Two of these plates, one on each side, make the rocking frame of a two-axle bogie on a tracked robot. There are four bogies, so 800 plates a year.

From the pivot, x lengthwise and z up:
- axles at x = ±103, z = 0: 12 mm shanks, with a 22 mm square shoulder inside and a nut outside
- pivot pin at (0, 0): 16 mm, its end drawn against the plate by an M8 screw
- stop pin at (-15, 35): an 8 mm spigot that stands in the plate

Worst case, at a kerb: one axle carries 2.4 kN, half of it on each plate, and the stop pin holds the bogie against tipping.

The track's guide horns pass below and reach up to z = -41. Stay below z = 70, where the frame begins. Stones and mud are normal.

The plate works as a beam on edge, so I cut it from flat 4 mm S235: no bends, and the same part serves both sides of every bogie.

The kerb puts 1,200 N on one end. At x = 50 the plate is 35 mm high, with a section modulus of 817 mm³, so the stress is 1,200 × 53 / 817 = 78 MPa.

The stop pin sits 38 mm from the pivot and has to balance a lever of 103 mm. It presses on each plate with 1,200 × 103 / 38 = 3.25 kN, or 102 MPa on an 8 × 4 mm bearing face. A hump up to z = 53 leaves about 14 mm of steel above that hole.

The underside is straight at z = -15, which is 26 mm clear of the horns. The ends are rounded, 15 mm past the axles. Holes are 12.4 mm for the axles, 8.5 for the M8 screw and 8.2 for the spigot. Laser-cut and powder coated.

The part in FreeCAD (millimetres):

```python
"""Bogie plate."""

import math

import FreeCAD as App
import Part
from FreeCAD import Vector

BOGIE_HALF = 103
BOGIE_T = 4
BOGIE_STOP = (15, 35)
SLEEVE_BORE = 12.2
STOP_SPIGOT_D = 8


def outline(corners, y):
    """A closed face at y through corners (x, z, radius)."""
    points = [Vector(x, y, z) for x, z, r in corners]
    arcs = []
    for i, corner in enumerate(corners):
        point, radius = points[i], corner[2]
        before = (points[i - 1] - point).normalize()
        after = (points[(i + 1) % len(points)] - point).normalize()
        half_angle = before.getAngle(after) / 2
        setback = radius / math.tan(half_angle)
        middle = (before + after).normalize() * (radius / math.sin(half_angle) - radius)
        arcs.append((point + before * setback, point + middle, point + after * setback))

    edges = []
    for i, (start, middle, end) in enumerate(arcs):
        edges.append(Part.LineSegment(arcs[i - 1][2], start).toShape())
        edges.append(Part.Arc(start, middle, end).toShape())
    return Part.Face(Part.Wire(edges))


def discs(centres, diameter):
    return [
        Part.makeCylinder(diameter / 2, 2 * BOGIE_T, Vector(x, -BOGIE_T, z), Vector(0, 1, 0))
        for x, z in centres
    ]


def make_bogie_plate():
    half = [(BOGIE_HALF + 15, -15, 14), (BOGIE_HALF + 15, 15, 14), (50, 20, 10), (26, 53, 14)]
    corners = [*half, *[(-x, z, r) for x, z, r in half[::-1]]]
    plate = outline(corners, -BOGIE_T / 2).extrude(Vector(0, BOGIE_T, 0))
    for centres, diameter in (
        ([(-BOGIE_HALF, 0), (BOGIE_HALF, 0)], SLEEVE_BORE + 0.2),
        ([(0, 0)], 8.5),
        ([(-BOGIE_STOP[0], BOGIE_STOP[1])], STOP_SPIGOT_D + 0.2),
    ):
        plate = plate.cut(discs(centres, diameter))
    return plate


result = make_bogie_plate()
Part.show(result)
```
